This is the platform of a small floor-running toy. It joins all the units and is the bumper that meets walls. Positions are from its centre, x across and y to the rear.
- Drive unit: a round spigot, 38.1 mm across and 2 mm deep, centred at (0, -13.8). A 37.5 mm turret must pass through the same place.
- Clamp bar below: two 4.0 mm bosses, 1.8 mm high, at (±18.6, -32.3); they must not stand proud.
- Idler carriers below: 2 mm screws from above at (±11, 15) and (±17, 15).
- Idlers: 24.5 mm across, 8 mm wide, centred at (±28.5, 15), rising 1 mm above the top face.
- Bear: a tenon 11.2 by 2.0 mm and 1.7 mm long at (0, -37.5), held by a 2 mm screw from below, whose 3.8 mm head bears on the underside across the tenon's slot. The bear is 58 mm wide.
- Battery leads: two soft 1 mm leads loop out above the top face on the -x side, up to 57 mm from the centre.
- Load: a child's hand, 50 N down near (-5.5, 5).
- The toy may be 120 mm across.
- 50,000 a year, in a bright colour.

Everything here is an outline or a hole through a flat sheet, so I cut it by laser from 2 mm plywood, holes first. Two millimetres takes the 1.8 mm bosses and the 1.7 mm tenon without either standing through.

A 96 mm disc brings the rim to within 0.3 mm of the bear's outer corners, so of the stiff parts the deck meets nearly every wall first, and a round rim has no corner to hook on. On the -x side the soft leads reach 9 mm past the rim and touch a wall before it.

The opening is 38.5 mm: 0.2 mm round the spigot and 0.5 mm round the turret. That leaves 3.35 mm of wood in front of it before the bear's slot, the narrowest bridge in the piece. The idlers get slots of 12.5 by 22.5 mm. At the underside the wheel is 16 mm long, so over 3 mm stays free at each end. Boss holes are 4.2 mm and the tenon's slot 11.4 by 2.2 mm, loose enough for a child to assemble after painting. The 2 mm screws pass freely through 2.3 mm holes, so they can draw the carriers up against the wood.

The part in CadQuery (millimetres):

```python
"""Deck."""

import cadquery as cq

PLAY = 0.2
SCREW_HOLE = 2.3
BOSS_D = 4.0
PLY = 2.0
DECK_D = 96
SWIVEL_Y = -17
OPENING_D, OPENING_SHIFT = 38.5, 3.2  # passes the turret; its centre lies behind the swivel
SLOT_X, SLOT_W, SLOT_L = 28, 12.5, 22.5
BEAR_Y = -37.5
TENON_W, TENON_PLAY = 11.2, 0.2
IDLER_X = 28.5
IDLER_Y = 15
IDLER_W = 8
IDLER_PLAY = 0.3
SADDLE_FACE = IDLER_X - IDLER_W / 2 - IDLER_PLAY
SADDLE_SCREWS = (-7.2, -13.2)  # from the saddle's face
EAR_X = 18.6
EAR_Y = -15.3
EAR_SCREWS = [(-EAR_X, EAR_Y), (EAR_X, EAR_Y)]
BACK_SCREWS = [(side * (SADDLE_FACE + x), IDLER_Y - SWIVEL_Y) for side in (-1, 1) for x in SADDLE_SCREWS]
BAR_HOLES, SADDLE_HOLES = ([(x, SWIVEL_Y + y) for x, y in screws] for screws in (EAR_SCREWS, BACK_SCREWS))

deck = (
    cq.Workplane("XY")
    .circle(DECK_D / 2)
    .pushPoints([(0, SWIVEL_Y + OPENING_SHIFT)])
    .circle(OPENING_D / 2)
    .pushPoints([(-SLOT_X, IDLER_Y), (SLOT_X, IDLER_Y)])
    .rect(SLOT_W, SLOT_L)
    .pushPoints([(0, BEAR_Y)])
    .rect(TENON_W + TENON_PLAY, PLY + TENON_PLAY)
    .pushPoints(BAR_HOLES)
    .circle((BOSS_D + PLAY) / 2)
    .pushPoints(SADDLE_HOLES)
    .circle(SCREW_HOLE / 2)
    .extrude(PLY)
)

result = deck
```
